The spindle carries a 0.8 kg chuck, hub and wafer at up to 6,000 rpm, takes up to 3.8 N m from a motor below, and leads vacuum to its top end. Everything along it is fixed, measured up from the lower bearing's underside:

- -53 to -9: coupling, bore 14, with a 5 mm key; the motor's shaft fills it up to -39
- 0 to 12: bearing 6203, bore 17, held by a circlip
- 16.4 to 23.4 and 45.4 to 52.4: lip seals for a 22 mm shaft
- 34.4: middle of the vacuum room between the seals
- 56.4 to 65.4: bearing 6002, bore 15
- 100 to 138: hub bushing, bore 15, which lifts off; a 3 mm cross pin at 104 drives it, and the spindle's end stops it at 138

The spindle is pushed up into its housing with the upper seal already in place; the lower seal follows over its tail. We build 200 a year.

Seal lips rub on this shaft at 6.9 m/s and a hub slides on and off it, so it needs ground surfaces that don't rust, and a hard one under the lips. I take 440C, turn it with grinding stock, harden it right through, because soft 440C rusts, then hone the pin hole to size and grind all seats between centres. The centres run in a 60° hole in the tail's end, 2.5 mm with a 5.3 mm mouth, and in a 60° countersink to 8 mm at the bore's mouth: a flat end would give them no hold, and a sharp mouth only an edge. Around the countersink, a ring 2.3 mm wide is left to stop the hub.

The 22 mm track is the thickest part, and the bearings stop against its ends. Each end is a 15° cone down to 20 mm, so both lips ride up without folding. The bearing seats are 0.005 mm over size, and the hub's journal is 14.97 mm for a free slide.

A 6 mm bore runs 108 mm down from the top and stops just below a 4 mm cross hole, which opens into the vacuum room. Below that the shaft stays solid, down to the tail's centre hole.

The 14 mm tail has a 3 mm deep key seat. Counting only the 11 mm core, 3.8 N m gives 15 MPa there. The first critical speed has to be measured.

The part in CadQuery (millimetres):

```python
"""Spindle, tail down. Z = 0 lies 58 mm above the brief's datum, the lower bearing's underside."""

from math import radians, tan
import cadquery as cq

CHUCK_Z = 109
SEAT_H = 6
HUB_L = 77
SKIRT_H = 16
BUSH_L = 38
HUB_Z = CHUCK_Z - SEAT_H - HUB_L
BUSH_Z = HUB_Z + SKIRT_H
UPPER = (15, 32, 9)
UPPER_Z = -1.6
LOWER, LOWER_Z = (17, 40, 12), -58  # bearing 6203, clearance C3
TRACK_D = 22
SEAL_W = 7
SEAL_Z = -5.6
SHOULDER_D = 20
LIP_ANGLE = 15
SPACER_L = 22
SHAFT_CLIP = (16.2, 1.1)
JOURNAL_D = 14.97
FIT = 0.005
SPINDLE_BORE = 6
CROSS_D = 4
PIN_HOLE = 2.99
PIN_Z = BUSH_Z + 4
TAIL_D, TAIL_Z, SPINDLE_END, KEY, KEY_SEAT, KEY_Z = 14, -67, -83, (5, 12), 3, -75.5
NOSE_Z = 12
SPINDLE_TOP, TRACK_Z = BUSH_Z + BUSH_L, LOWER_Z + LOWER[2]
LIP_LEAD = (TRACK_D - SHOULDER_D) / 2 / tan(radians(LIP_ANGLE))
STEP_Z = SEAL_Z - SEAL_W
PORT_Z = STEP_Z - SPACER_L / 2
TOP_CHAMFER, TAIL_CHAMFER = 1.2, 0.5
CENTRE_D, CENTRE_MOUTH, CENTRE_DEPTH, BORE_MOUTH = 2.5, 5.3, 5, 8  # the seats are ground between centres
CENTRE_SLOPE = tan(radians(60 / 2))

# Half section, from the tail up: (radius, height)
profile = [
    (0, SPINDLE_END + CENTRE_DEPTH),
    (CENTRE_D / 2, SPINDLE_END + CENTRE_DEPTH),
    (CENTRE_D / 2, SPINDLE_END + (CENTRE_MOUTH - CENTRE_D) / 2 / CENTRE_SLOPE),
    (CENTRE_MOUTH / 2, SPINDLE_END),
    (TAIL_D / 2 - TAIL_CHAMFER, SPINDLE_END),
    (TAIL_D / 2, SPINDLE_END + TAIL_CHAMFER),
    (TAIL_D / 2, TAIL_Z),
    ((LOWER[0] + FIT) / 2, TAIL_Z),
    ((LOWER[0] + FIT) / 2, LOWER_Z - SHAFT_CLIP[1]),
    (SHAFT_CLIP[0] / 2, LOWER_Z - SHAFT_CLIP[1]),
    (SHAFT_CLIP[0] / 2, LOWER_Z),
    ((LOWER[0] + FIT) / 2, LOWER_Z),
    ((LOWER[0] + FIT) / 2, TRACK_Z),
    (SHOULDER_D / 2, TRACK_Z),
    (TRACK_D / 2, TRACK_Z + LIP_LEAD),
    (TRACK_D / 2, UPPER_Z - LIP_LEAD),
    (SHOULDER_D / 2, UPPER_Z),
    ((UPPER[0] + FIT) / 2, UPPER_Z),
    ((UPPER[0] + FIT) / 2, NOSE_Z),
    (JOURNAL_D / 2, NOSE_Z),
    (JOURNAL_D / 2, SPINDLE_TOP - TOP_CHAMFER),
    (JOURNAL_D / 2 - TOP_CHAMFER, SPINDLE_TOP),
    (BORE_MOUTH / 2, SPINDLE_TOP),
    (0, SPINDLE_TOP - BORE_MOUTH / 2 / CENTRE_SLOPE),  # the bore takes the cone's tip away
]
spindle = cq.Workplane("XZ").polyline(profile).close().revolve(360, (0, 0), (0, 1))

# Blind bore from the top, down past the cross port
bore = (
    cq.Workplane("XY", origin=(0, 0, PORT_Z - CROSS_D))
    .circle(SPINDLE_BORE / 2)
    .extrude(SPINDLE_TOP - PORT_Z + CROSS_D)
)
spindle = spindle.cut(bore)

# Cross port and pin hole
for d, z in ((CROSS_D, PORT_Z), (PIN_HOLE, PIN_Z)):
    spindle = spindle.cut(
        cq.Workplane("YZ", origin=(0, 0, z)).circle(d / 2).extrude(TRACK_D, both=True)
    )

# Key seat, open to the -X side of the tail
key_seat = (
    cq.Workplane("YZ", origin=(KEY_SEAT - TAIL_D / 2, 0, KEY_Z))
    .slot2D(KEY[1], KEY[0], 90)
    .extrude(-2 * KEY_SEAT)
)
spindle = spindle.cut(key_seat)

result = spindle
```
